Backup cells for a welding robot's encoders sit on a small hatch at the rear of its base, and this seal keeps fume, grinding dust and oil mist out when the hatch is closed. The hatch is 146 × 58 mm with 5 mm corners. It covers a central window of 120 × 44 mm with 4 mm corners in a flat steel plate. Four M4 screws, on 134 × 40 about the same centre, pull the two flat faces to 1 mm apart. A dealer opens it every year or two. Yearly need: 400.

Two flat faces and a fixed 1 mm gap call for a flat ring cut from sheet. NBR stands oil mist, and 1.2 mm sheet is squeezed by 0.2 mm, or 17%, in that gap.

The ring covers the whole land: 7 mm wide along the long sides and 13 mm at the ends. It therefore lines up with the hatch's edge by eye.

The four 4.5 mm holes let the screws hold it in place while the hatch is offered up. They lie in the wide ends, with 4.75 mm of rubber toward the window's end and 3.75 mm toward the outer end, so the seal runs unbroken inside the screws.

A steel-rule die cuts outline, window and holes in one stroke.

The model, in FreeCAD:

```python
"""Hatch gasket, drawn flat. Its centre is at (-58, 52), not at the origin: x runs across the robot from its middle, y up from the floor."""

import FreeCAD as App
import Part
from FreeCAD import Vector

CLEAR = {3: 3.4, 4: 4.5, 5: 5.5, 6: 6.6, 8: 9, 10: 11, 14: 15.5}
GASKET_SHEET = 1.2
CELL_AT = (-58, 52)
HATCH_SIZE, HATCH_WINDOW, HATCH_HOLES = (146, 58), (120, 44), (134, 40)  # the cells come out on a hatch in the connector plate


def grid(du, dv, about=(0, 0)):
    return [(about[0] + a * du / 2, about[1] + b * dv / 2) for a, b in ((1, 1), (-1, 1), (-1, -1), (1, -1))]


def centred(at, du, dv, r):
    """A block as thick as the sheet, with its upright edges rounded."""
    block = Part.makeBox(du, dv, GASKET_SHEET, Vector(at[0] - du / 2, at[1] - dv / 2, 0))
    return block.makeFillet(r, [e for e in block.Edges if e.BoundBox.ZLength > GASKET_SHEET / 2])


HATCH_SPOTS, HATCH_OPENING = grid(*HATCH_HOLES, CELL_AT), centred(CELL_AT, *HATCH_WINDOW, 4)

piece = centred(CELL_AT, *HATCH_SIZE, 5)
for u, v in HATCH_SPOTS:
    piece = piece.cut(Part.makeCylinder(CLEAR[4] / 2, GASKET_SHEET + 2, Vector(u, v, -1)))
piece = piece.cut(HATCH_OPENING)

result = piece
Part.show(result)
```
